Guide for the sprung rod of a vacuum lifting foot. Heights are measured down from its top end, on the rod's axis.

- The rod is 15.8 mm in diameter. It slides 35 mm and turns freely, in grease.
- The rod's hexagon head, 19.05 mm across flats with a 0.4 mm radius under it, lands on the top end and hangs up to 2,000 N there.
- A coil spring, 17 mm inside and 21 mm outside, pushes on the lower end with up to 122 N. That end may lie up to 70 mm down.
- A square steel tube, 50.8 mm high, must be joined for good to the guide's side, its top edge 2 mm down. Its face may stand up to 12 mm from the axis.
- A tilted sheet can push the rod up from 125 mm off the axis. The rod must not jam.
- Yearly need: 1,500.

Jamming sets the length. With a push 125 mm off the axis, a guide locks once friction exceeds its length over 250 mm. At 0.15 for greased steel, that calls for at least 37.5 mm. I take 60 mm, which bears over 59 mm between its chamfers and slides up to a friction of 0.24.

The outside is plain 7/8 inch bar, 22.2 mm. After the 0.5 mm chamfers the end faces are still 21.2 mm across, just enough for the whole spring. The wall is 3.1 mm thick.

S235 welds easily, and the stress is low: the hexagon bears on about 86 mm², so 2,000 N gives 23 MPa. The chamfer at the bore also clears the radius under the head.

The piece is turned with its bore left small, then reamed to 16 mm after welding, because the weld pulls the bore out of round. That leaves the rod 0.2 mm of play.

The model, in build123d:

```python
"""Sleeve. Guide sleeve; its bore is reamed after welding. Origin on the axis at the lower end, z up: the top end is at z = 60."""

from build123d import *

GUIDE_D = 16
SLEEVE_D, SLEEVE_L = 22.225, 60  # 7/8 inch bar
BREAK = 0.5
UP = (Align.CENTER, Align.CENTER, Align.MIN)

with BuildPart() as sleeve:
    Cylinder(SLEEVE_D / 2, SLEEVE_L, align=UP)
    Hole(GUIDE_D / 2)
    chamfer(sleeve.edges().filter_by(GeomType.CIRCLE), BREAK)

result = sleeve.part
```
